- This piece hangs under each rear corner of a small robot car. It takes hinged attachments and catches the tail if someone tips the car.
- Datum: centre of its top face, z up, y rearward. The floor is at z = -15.
- Above is a flat 15 x 15 mm face with a peg in its middle, pointing down: 4.16 mm head, 2.9 mm neck, 2.8 mm high. The peg stands 4.5 mm off centre along x, to opposite sides on the two corners. One design must serve both.
- Attachments hinge on crosswise axes at z = -8.5. At y = -7.5 they bring a 4 mm pin; at y = 7.5 they bring 4.2 mm eyes, outside the piece.
- Clear the floor by 2 to 4 mm.
- Load when tipped: up to 58 N upward on one piece, while sliding on a smooth floor.
- Make 20,000 a year.

A groove right across the top takes the peg at either offset, so one moulding fits both corners. Below it, two 2.5 mm cheeks carry 4.2 mm eyes in front and 4 mm pins behind. The pins stand out 3 mm on each side.

The eyes have a 3.5 mm outer radius. Their lowest point is therefore 12 mm below the datum and 3 mm above the floor, so they touch first when the car tips. The top face reaches 6.8 mm forward, almost over the eyes at 7.5 mm. The floor's push thus goes up into the face above, with little prising fore and aft. Sideways, the outer cheek stands up to 4.5 mm beyond that face, so 58 x 4.5 / 7.5 = 35 N pulls at the peg. The floor's drag, about 0.3 x 58 = 17.4 N, acts 12 mm below the face. It adds most when the car slides toward its other side: 17.4 x 12 / 7.5 = 28 N, which makes 63 N. The peg's undercut head holds it: it bears on two ledges of about 0.55 x 3.7 mm, at 63 / (2 x 0.55 x 3.7) = 15 MPa, and acetal yields at about 60 MPa.

Acetal slides on the floor and suits plain hinges. It is injection moulded, with side slides for groove, eyes and pins. Pockets beside the groove even out the thick top.

The part in CadQuery (millimetres):

```python
"""Coupling piece. Coupling piece: eyes in front, pins behind. Its eyes hang 3 above the floor."""

import cadquery as cq

GRID = 15
HALF = GRID / 2
GROOVE_D, GROOVE_MOUTH, GROOVE_CENTRE = 4.1, 3, 2.4  # round core, its mouth, depth of its centre
AXLE_D = 4
AXLE_BORE = 4.2
SKID_BODY, SKID_DROP, SKID_REACH, SKID_CHEEK, SKID_EYE = 7.5, 8.5, 7.5, 2.5, 3.5


def groove(length):
    """The room of an undercut groove along x, below a face at z = 0."""
    core = (
        cq.Workplane("YZ")
        .center(0, -GROOVE_CENTRE)
        .circle(GROOVE_D / 2)
        .extrude(length / 2, both=True)
    )
    mouth = (
        cq.Workplane("YZ")
        .center(0, -GROOVE_CENTRE / 2)
        .rect(GROOVE_MOUTH, GROOVE_CENTRE)
        .extrude(length / 2, both=True)
    )
    return core.union(mouth)


def cheek_gap(width, top):
    """The drafted room between two cheeks, open downward."""
    return (
        cq.Workplane("XZ")
        .polyline([
            (-width / 2 - 0.3, top - 20),
            (width / 2 + 0.3, top - 20),
            (width / 2, top),
            (-width / 2, top),
        ])
        .close()
        .extrude(2 * GRID, both=True)
    )


def skid_coring():
    return (
        cq.Workplane("XY")
        .workplane(offset=-SKID_BODY)  # coring beside the groove
        .pushPoints([(0, -4.4), (0, 4.4)])
        .rect(9, 2.2)
        .extrude(5.2, taper=2)
    )


def rod(y, diameter, length):
    return (
        cq.Workplane("YZ")
        .center(y, -SKID_DROP)
        .circle(diameter / 2)
        .extrude(length / 2, both=True)
    )


piece = (
    cq.Workplane("YZ")
    .polyline([
        (-SKID_REACH, -SKID_DROP - 1.6),
        (SKID_REACH, -SKID_DROP - 1.6),
        (SKID_REACH, -SKID_BODY),
        (6.8, 0),
        (-6.8, 0),
        (-SKID_REACH, -SKID_BODY),
    ])
    .close()
    .extrude(HALF, both=True)
    .union(rod(-SKID_REACH, 2 * SKID_EYE, GRID))
    .cut(rod(-SKID_REACH, AXLE_BORE, GRID + 2))
    .union(rod(SKID_REACH, 2 * 2.6, GRID))
    .union(rod(SKID_REACH, AXLE_D, GRID + 6))
    .cut(cheek_gap(GRID - 2 * SKID_CHEEK, -SKID_BODY))
    .cut(skid_coring())
    .cut(groove(GRID))
)

result = piece
```
